A spring balancer hangs between two horns of a robot's frame and rocks about 19° either way. A short shaft on each side carries it. Distances are from the balancer's middle, outward.

- Balancer: a boss with its face at 166 mm, a 50 mm socket 15 mm deep, and an M16 thread in the bottom.
- Horn: from 169 to 204 mm, with a plain bush of 50 mm bore, 32 mm long with its flange. The bush's flange, 68 mm across, ends at 206 mm.
- The balancer is already between the horns when the shafts go in, from outside.
- Each shaft takes half the pull of 32 kN, plus half of 150 kg.
- The balancer must keep a little end play, and the shafts must not work loose.

With only 3 mm between boss and horn, the shaft has to slide in through the bush and be held from outside. So it is a turned pin with a collar, and one M16 screw runs through it into the balancer.

The pin is 49.96 mm across and bottoms in the socket. Its collar, 70 mm across and 8 mm thick, stops 0.3 mm short of the bush's flange. With such a gap on each side the balancer has 0.3 mm of end play either way, 0.6 mm in all, and the screw can be fully tightened without pinching the bush.

The load of about 16.7 kN acts 24 mm from the boss, a moment of 0.40 kN m. Less the 17.5 mm screw hole, the section sees about 33 MPa, which is low for 42CrMo4. The bush carries about 10 MPa. The screw's head sits in a 28 mm counterbore.

The part in FreeCAD (millimetres):

```python
"""Rear shaft. z = 0 is its inner end, at the bottom of the socket, 151 mm from the balancer's middle; z runs outward."""

import FreeCAD as App
import Part
from FreeCAD import Vector

HORN_OUT = 204
BUSH = (50, 55, 32, 68, 2)  # bore, outside, length, flange and its thickness
TRUNNION_FACE = 166
TRUNNION_SOCKET = 15
REAR_SHAFT_LENGTH, SHAFT_GRIP = HORN_OUT + BUSH[4] + 0.3 - TRUNNION_FACE + TRUNNION_SOCKET, 51
REAR_SHAFT = [(8.75, 0), (24, 0), (24.98, 1), (24.98, REAR_SHAFT_LENGTH), (35, REAR_SHAFT_LENGTH),
              (35, REAR_SHAFT_LENGTH + 7), (34, REAR_SHAFT_LENGTH + 8), (14, REAR_SHAFT_LENGTH + 8),
              (14, SHAFT_GRIP), (8.75, SHAFT_GRIP)]


def turned(profile):
    points = [Vector(r, 0, z) for r, z in profile]
    face = Part.Face(Part.makePolygon(points + points[:1]))
    return face.revolve(Vector(0, 0, 0), Vector(0, 0, 1), 360)


result = turned(REAR_SHAFT)
Part.show(result)
```
